The rod of a 40 mm bore air cylinder comes out through this cover, which guides and seals it. Take the mounting shoulder as zero, with plus towards the piston.

- Rod 16 mm; bush 16 x 18 x 12; rod seal 16 x 22 x 4.2, whose wiper stands 1.5 mm out.
- Barrel: 41.5 mm bore, 45 mm outside, socket ending at +33. Its rim is turned in at 60 degrees to 39 mm, from +24.8 to +27.5, to be locked for good.
- O-ring 38.5 x 1.5 in that bore.
- Snap-in stop ring: 28.8 mm body, 30.4 mm flange 2.9 mm high, 6 mm high, 1.5 mm beyond +33.
- R1/4 taper fitting at +11, thread up to 11 mm.
- Bracket 3 to 5 mm thick, 30 mm hole; M30x2 nut, 8 mm thick, for a 41 mm spanner.
- Hard stops put 4.4 kN on the barrel joint.
- Yearly need: 30,000.

Seal, bush and spigot must share an axis, which suits turning from bar. I use 6061-T6, anodised; the flats and port are milled after.

The nose is 16 mm long: a 5 mm bracket, the 8 mm nut and a 1.5 mm end chamfer take 14.5. From its face inward come the wiper's mouth, the 22 mm seal groove and, at 9 mm, a shoulder for the bush. The bush is pressed in from inside, down to that shoulder.

Beyond the bush the bore opens to 18.4 mm. That lets the bush pass and leaves over 60 mm² round the rod for air, against 16 mm² in the 4.5 mm passage from the port.

Flats 41 mm across hold the cover as the nut is tightened. They are only 8 mm long, between the bracket and the full body, so they need a thin 41 mm spanner, under 8 mm thick; a common one is too thick to go on. An undercut recess keeps the stop ring in. The spigot has the O-ring's groove, and a thin lip, freed by a notch, is rolled over the barrel's rim.

The model, in build123d:

```python
"""Front cover, drawn with its lip rolled. The joint's lengths run from COVER_L, those of the seal and bush from the nose face."""

import math
from build123d import *

BODY_D = 45
COVER_L = 22
EDGE = 0.5  # broken edges and lead-ins
LEAD_ANGLE = 20  # lead-in for the bush
MOUNT_D = 30  # M30x2
MOUNT_CHAMFER = 1.5
NOSE_L = 16
COVER_FLATS = 41  # the mounting nut's size, but for a thin spanner
COVER_FLAT_L = 8
PORT_D = 13.16
PORT_MOUTH = 14.5
PORT_FROM_SHOULDER = 11
PORT_THREAD_L = 11  # full thread, as long as the longest R1/4 end
PORT_RELIEF_D = 13.5  # the thread runs out freely, so a fitting meets no unfinished turn
PORT_DEPTH = 12.5
PASSAGE_D = 4.5
REAR_CAVITY_D = 18  # here it only sets how deep the passage is drilled
FRONT_CAVITY_D = 18.4  # passes the bush and 65 mm2 of air round the rod; the port's floor, 0.8 thick, bears no pressure
SPIGOT_L = 11
SOCKET_D = 41.5  # the barrel's thinned end
SPIGOT_D = SOCKET_D - 0.08  # slides in
JOINT_GROOVE_D = 39.1
JOINT_RING_AT = 8.2
ROLL_ANGLE = 60
ROLL_ROOT_D = 39
ROLL_START = 4.5  # where the barrel turns in
NOTCH_DEPTH = 1.8  # turned behind the cover's lip; it opens as the roller lays the lip over the barrel
NOTCH_LEAN = 0.3
NOTCH_FLOOR = 0.6  # a blade's width in place of a sharp root
LIP_CREST = 3.4
LIP_TIP = 4.1
BUTT = 2.45  # where barrel and lip butt before rolling; the straight rim holds the metal of the rolled one
COLLAR_D = 47  # before rolling the lip stands upright, as a thin collar of the same volume
COLLAR_T = 1  # at its edge
ROLL_SLOPE = math.tan(math.radians(ROLL_ANGLE))
ROLL_TIP = ROLL_START - (BODY_D - ROLL_ROOT_D) / 2 / ROLL_SLOPE
ROLL_KNEE = ROLL_START + (BODY_D - SOCKET_D) / 2 * math.tan(math.radians(ROLL_ANGLE / 2))
ROLL_HEEL = ROLL_KNEE - (SOCKET_D - ROLL_ROOT_D) / 2 / ROLL_SLOPE
LEAD_SLOPE = math.tan(math.radians(LEAD_ANGLE))
COVER_END = COVER_L + SPIGOT_L
RECESS_MOUTH_D = 29
RECESS_D = 30.6
RECESS_LIP = 1.5
RECESS_DEPTH = 4.5
ORING_GROOVE_W = 2
ROD_BORE = 16.5
WIPER_BORE = 18.2  # backs the seal's heel
ROD_GROOVE_AT = 2
ROD_GROOVE_W = 4.5
ROD_GROOVE_D = 22
BUSH_AT = 9
BUSH_D = 18  # ISO 3547 seat, H7; the bush is sold about 0.05 oversize and closes to 15.99 to 16.06 in it
BUSH_L = 12
UP = (Align.CENTER, Align.CENTER, Align.MIN)
DOWN = (Align.CENTER, Align.CENTER, Align.MAX)


def half_section(*corners):
    """A sketch to revolve about z, from (radius, z) corners."""
    with BuildSketch(Plane.XZ) as section:
        Polygon(*corners, align=None)
    return section.sketch


def band(inner_d, outer_d, start, width):
    """The half section of a plain ring or groove."""
    return half_section((inner_d / 2, start), (outer_d / 2, start), (outer_d / 2, start + width), (inner_d / 2, start + width))


def rims(builder, d, *heights):
    """The circular edges of diameter d about z, at those heights."""
    return builder.edges().filter_by(GeomType.CIRCLE).filter_by(
        lambda e: abs(e.radius - d / 2) < 0.001 and any((e.arc_center - Vector(0, 0, z)).length < 0.001 for z in heights))


def cover_body(rolled):
    """The cover without its nose, bore and flats. The shoulder is at z = 0, the spigot points to +z and the port to +x."""
    r, root = BODY_D / 2, ROLL_ROOT_D / 2
    if rolled:
        lip = [(r, LIP_CREST), (r - (ROLL_START - LIP_TIP) * ROLL_SLOPE, LIP_TIP), (root, ROLL_TIP)]
    else:
        lip = [(COLLAR_D / 2, BUTT - COLLAR_T), (COLLAR_D / 2, BUTT), (root, BUTT)]
    joint = [(r, 0), (r - NOTCH_DEPTH, NOTCH_LEAN), (r - NOTCH_DEPTH, NOTCH_LEAN + NOTCH_FLOOR), *lip, (root, ROLL_HEEL), (SPIGOT_D / 2, ROLL_KNEE)]
    with BuildPart() as body:
        revolve(half_section((0, 0), (r, 0), *[(radius, COVER_L + s) for radius, s in joint], (SPIGOT_D / 2, COVER_END), (0, COVER_END)), Axis.Z)
        # O-ring groove in the spigot
        revolve(band(JOINT_GROOVE_D, BODY_D, COVER_L + JOINT_RING_AT - ORING_GROOVE_W / 2, ORING_GROOVE_W), Axis.Z, mode=Mode.SUBTRACT)
        # Undercut recess for the stop ring
        with Locations((0, 0, COVER_END)):
            Cylinder(RECESS_MOUTH_D / 2, RECESS_DEPTH, align=DOWN, mode=Mode.SUBTRACT)
        with Locations((0, 0, COVER_END - RECESS_LIP)):
            Cylinder(RECESS_D / 2, RECESS_DEPTH - RECESS_LIP, align=DOWN, mode=Mode.SUBTRACT)
        chamfer(rims(body, BODY_D, 0) + rims(body, SPIGOT_D, COVER_END) + rims(body, RECESS_MOUTH_D, COVER_END), EDGE)
        # Flat-floored port, its passage to the cavity, and its thread relief
        with Locations(Plane.YZ.offset(r).shift_origin((r, 0, PORT_FROM_SHOULDER))):
            CounterSinkHole(PORT_D / 2, PORT_MOUTH / 2, PORT_DEPTH, counter_sink_angle=90)
            Hole(PASSAGE_D / 2, r - REAR_CAVITY_D / 4)
            with Locations((0, 0, -PORT_DEPTH)):
                Cylinder(PORT_RELIEF_D / 2, PORT_DEPTH - PORT_THREAD_L, align=UP, mode=Mode.SUBTRACT)
    return body.part


rolled = True

bush_end = BUSH_AT + BUSH_L - NOSE_L
runout = (BODY_D - COVER_FLATS) / 2
with BuildPart() as cover:
    add(cover_body(rolled))
    # Threaded nose
    Cylinder(MOUNT_D / 2, NOSE_L, align=DOWN)
    chamfer(rims(cover, MOUNT_D, -NOSE_L), MOUNT_CHAMFER)
    # Rod bore, bush seat with its lead-in, and the cavity that carries air along the rod
    revolve(half_section((0, -NOSE_L), (ROD_BORE / 2, -NOSE_L), (ROD_BORE / 2, BUSH_AT - NOSE_L), (BUSH_D / 2, BUSH_AT - NOSE_L),
                         (BUSH_D / 2, bush_end), (FRONT_CAVITY_D / 2, bush_end + (FRONT_CAVITY_D - BUSH_D) / 2 / LEAD_SLOPE),
                         (FRONT_CAVITY_D / 2, COVER_END), (0, COVER_END)), Axis.Z, mode=Mode.SUBTRACT)
    # Seal groove, and the mouth that its wiper stands in
    with Locations((0, 0, -NOSE_L)):
        Cylinder(WIPER_BORE / 2, ROD_GROOVE_AT, align=UP, mode=Mode.SUBTRACT)
    with Locations((0, 0, ROD_GROOVE_AT - NOSE_L)):
        Cylinder(ROD_GROOVE_D / 2, ROD_GROOVE_W, align=UP, mode=Mode.SUBTRACT)
    chamfer(rims(cover, WIPER_BORE, -NOSE_L) + rims(cover, FRONT_CAVITY_D, COVER_END - RECESS_DEPTH), EDGE)
    # Spanner flats that run out at 45 degrees
    with BuildSketch(Plane.YZ):
        Polygon((COVER_FLATS / 2, 0), (BODY_D / 2 + EDGE, 0), (BODY_D / 2 + EDGE, COVER_FLAT_L + runout + EDGE),
                (COVER_FLATS / 2, COVER_FLAT_L), align=None)
        mirror(about=Plane.YZ)
    extrude(amount=BODY_D / 2, both=True, mode=Mode.SUBTRACT)

result = cover.part
```
